The top of a robot's sheet-metal neck is open round the yoke that carries its screen, and this part closes the gap against dust and fingers. Take the inner front face of the neck's cover as datum. Inside, the cover is 149 mm wide with 3.5 mm bend radii. Its sides run 32 mm back, then turn inward by 40° and end 53 mm back. A back plate closes the neck 60.5 mm back, and the yoke's back lies against it. The yoke is 96 mm wide outside, its front edges are 43.5 mm back, and cables run inside it. The screen tips over the neck, so the upper face must stay 4 mm below the cover's front edge. Cover, yoke and cap turn together, and no load falls on it beyond wiping. One goes in each of 12 robots a year.

Nothing loads the cap, so fit and a good bond decide it. The outline follows the inside of the cover at a distance of 0.3 mm, with the same 3.5 mm corners. A cap as wide as the cover's inside, 149 mm, would leave no room for glue, paint or the print's tolerance of some 0.4 mm, and might not go in. At 148.4 mm it has 0.6 mm to spare, of which the print may take 0.4 mm. Printing in white PA12 gives that shape directly, together with a deep edge; a folded sheet cap would need several small flanges to bond to.

The upper skin is 3 mm thick. Round it the edge is 10 mm deep, which gives the glue a tall face against the cover and keeps the cap from tipping. A pocket of 140 × 28 mm underneath saves powder and leaves side walls of 4.2 mm, which thin to about 2.2 mm at its rear corners.

At the back a notch 98 mm wide goes round the yoke, with 1 mm at each side and 2 mm in front, and leaves the cables' way open. The two horns beside it reach into the corners between yoke and cover, but end with the cover's sides, 7.7 mm short of the back plate. Longer horns would taper to some 2 mm and still leave slits there.

So the cap alone does not keep out dust and fingers. Within the yoke's 4 mm walls an opening of 88 × 15 mm remains round the cables, wide enough for a finger, and behind each horn a hole of about 9 × 7.7 mm. Firm closed-cell foam, 20 mm deep and slit for the cables, is therefore glued into all three once the cables are laid, flush with the cap's upper face. The pieces behind the horns are glued to the cap alone, so that the back plate still comes off. The slits of 1 and 2 mm round the yoke's walls would still let dust through, and a bead of silicone then closes them.

The part in FreeCAD (millimetres):

```python
"""Neck cap. Its upper face is z = 0 and +y runs to the back; the cover's inner front face, the brief's datum, is at y = -6.5."""

import math

import FreeCAD as App
import Part
from FreeCAD import Vector

WALL = 3
NECK_W = 152
NECK_FRONT = -8
NECK_SIDE = 26
NECK_T = 1.5
NECK_BEND = 3.5
NECK_BACK = 54
NECK_SLANT = 40
NECK_RETURN = 28
GLUE_GAP = 0.3  # to the cover all round, for glue, paint and the print's tolerance
FOOT = (88, 46, 16)
YOKE_T = 4
YOKE_THROAT = 37
YOKE_W = FOOT[0] + 2 * YOKE_T


def sin(angle):
    return math.sin(math.radians(angle))


def cos(angle):
    return math.cos(math.radians(angle))


def both_sides(points):
    return [*((-x, y) for x, y in points[::-1]), *points]


def beside(rows, gap):
    """The outline that runs a gap to the left of this one, with its corner radii."""
    ways = [(Vector(*b[:2]) - Vector(*a[:2])).normalize() for a, b in zip(rows, rows[1:])]
    out = []
    for row, a, b in zip(rows, [ways[0], *ways], [*ways, ways[-1]]):
        point = Vector(*row[:2]) + Vector(-a.y - b.y, a.x + b.x) * (gap / (1 + a.dot(b)))
        out.append((point.x, point.y, *(r - gap * math.copysign(1, a.cross(b).z) for r in row[2:])))
    return out


def on_slant(run):
    """A point of the neck's left rear slant, so far from its side."""
    return NECK_W / 2 - run * sin(NECK_SLANT), NECK_SIDE + run * cos(NECK_SLANT)


NECK_OUTLINE = both_sides([(NECK_W / 2, NECK_FRONT), (NECK_W / 2, NECK_SIDE), on_slant(NECK_RETURN)])

points = [Vector(x, y, 0) for x, y in beside(NECK_OUTLINE, NECK_T + GLUE_GAP)]
part = Part.Face(Part.makePolygon([*points, points[0]])).extrude(Vector(0, 0, -10))
bends = [e for e in part.Edges if e.BoundBox.ZLength > 1 and NECK_FRONT <= e.CenterOfMass.y <= NECK_SIDE]
part = part.makeFillet(NECK_BEND, bends)

# for the yoke; foam round the cables fills what stays open
part = part.cut(Part.makeBox(YOKE_W + 2, NECK_BACK, 10, Vector(-(YOKE_W + 2) / 2, YOKE_THROAT - 2, -10)))
part = part.cut(Part.makeBox(NECK_W - 12, 28, 10, Vector(-(NECK_W - 12) / 2, 13 - 28 / 2, -WALL - 10)))

result = part
Part.show(result)
```
